- Leads air from a small pump into a robot's water tank, which the owner slides out and back at every filling.
- **Datum:** the underside of the shelf between them, z up.
- **Shelf:** 2 mm thick, with an 8 mm hole.
- **Pump:** above the shelf. Its 3 mm nozzle points down on the hole's axis and ends at z = 0.5; its body's underside is at z = 3.5.
- **Tank:** its flat top passes at z = −0.3, sliding level. A 2 mm air hole stops under the nozzle. The tank's leading edge has a ramp about 1 mm deep.
- **Pressure:** 10 kPa at most.
- **Environment:** damp, with traces of floor cleaner.
- It has to seal without any action by the owner, and survive years of sliding.
- 100,000 a year.

A soft lip that the tank wipes under needs no connector. Silicone stays springy when it is damp and pressed for months, so the port is one silicone grommet, pressed in a shut mould.

- **Lip:** a cone narrows from 8.1 to 5.4 mm below the shelf and ends at z = −1.2. The tank's top has to push it up by 0.9 mm, and its spring back is the seal. The ramp on the tank is only just deeper than this. If the parts vary, the cone's slope still lets the lip ride up. A solid cone couldn't give way: those 0.9 mm would displace about 23 mm³ of silicone, which doesn't compress, and the bore under the nozzle would have room for only 5 mm³. It would bear hard on the tank and could choke the air. So the cone is hollow, with a wall of 0.5 mm, and the hollow goes on up to z = 1 at 6.6 mm across. The lip folds up into it, and the pump's air presses it down on the tank. Its mouth, 3.9 mm across, narrows to about 3 mm as it folds, which is still wider than the tank's air hole. The mouth stretches by 70% when the port is pulled off the mould's core, which silicone bears.
- **Bore:** 2.9 mm on the 3 mm nozzle, tight enough for 10 kPa. The nozzle ends 1.7 mm above the lip's tip, so the tank never meets it.
- **Neck:** 8.1 mm in the 8 mm hole, a light press.
- **Flange:** 11 mm across and 1.5 mm thick, it fills the space under the pump. The pump then holds the port down, and it needs no glue.

CAD program (OpenSCAD, mm):

```openscad
// Air port. A grommet between the pump's nozzle and the tank's air hole. The shelf's underside, the brief's datum, is at z = 26 here.

$fn = 96;

WALL = 2.0;
SHELF = 26;
SHELF_TOP = SHELF + WALL;
TANK_TOP = 25.7;

// A profile of (radius, z) revolved about the upright axis.
rotate_extrude()
    polygon([
        [1.45, SHELF_TOP + 1.5],
        [5.5, SHELF_TOP + 1.5],
        [5.5, SHELF_TOP],
        [4.05, SHELF_TOP],
        [4.05, SHELF],
        [2.7, TANK_TOP - 0.9],
        [1.95, TANK_TOP - 0.9],
        [3.3, SHELF],
        [3.3, SHELF + 1],
        [1.45, SHELF + 1]  // the hollow that the lip folds up into
    ]);
```
